An angle chip reads our servo's output shaft from below, through a small magnet, 6 mm across and 2.5 thick, magnetised across its diameter. I need the piece that carries the magnet on the steel shaft.

Take the shaft's lower end face as zero. The shaft has a 4 mm hole in the centre, more than 20 mm deep. The chip's top lies about 4.2 mm below the face, and we want about 1 mm of air to the magnet. The shaft is lowered through a ball bearing of 8 mm bore with this piece already on it, and the bearing reaches 1 mm below the face. Load is next to nothing: 200°/s, plus vibration from a drone. It's dry apart from traces of grease. 800 a year.

A magnet straight on the steel shaft would lose much of its field into it, so the holder has to be non-magnetic. Brass C360 turns easily from bar, and the piece is all round shapes.

The magnet sits in a cup 6.05 mm wide and 2.5 mm deep, with 0.025 mm a side for adhesive. The cup is 3.2 mm high, which leaves 0.7 mm of brass between magnet and shaft and puts the magnet's face 1 mm above the chip.

Outside it measures 7.7 mm, so it passes the 8 mm bearing bore with 0.15 mm a side and still has a wall of 0.8 mm. A stem of 3.95 mm, 3.5 mm long, centres it in the shaft's hole and gives the adhesive its area. The stem's end is chamfered 0.3 mm.

The part in build123d (millimetres):

```python
"""Magnet holder. Brass keeps the magnet's field off the steel shaft.

Drawn from the cup's open end at z = 0, with the stem up; the shaft's lower end face lies at z = 3.2.
"""

from build123d import *

LEAD_IN = 0.3
GLUE_GAP = 0.05
MAGNET_D, MAGNET_T, HOLDER_D, HOLDER_CUP_H, HOLDER_STEM_D, HOLDER_STEM_L = 6, 2.5, 7.7, 3.2, 4, 3.5
UP = (Align.CENTER, Align.CENTER, Align.MIN)

with BuildPart() as holder:
    Cylinder(HOLDER_D / 2, HOLDER_CUP_H, align=UP)
    Cylinder((HOLDER_STEM_D - GLUE_GAP) / 2, HOLDER_CUP_H + HOLDER_STEM_L, align=UP)
    chamfer(holder.edges().group_by(Axis.Z)[-1], LEAD_IN)
    Cylinder((MAGNET_D + GLUE_GAP) / 2, MAGNET_T, align=UP, mode=Mode.SUBTRACT)

result = holder.part
```
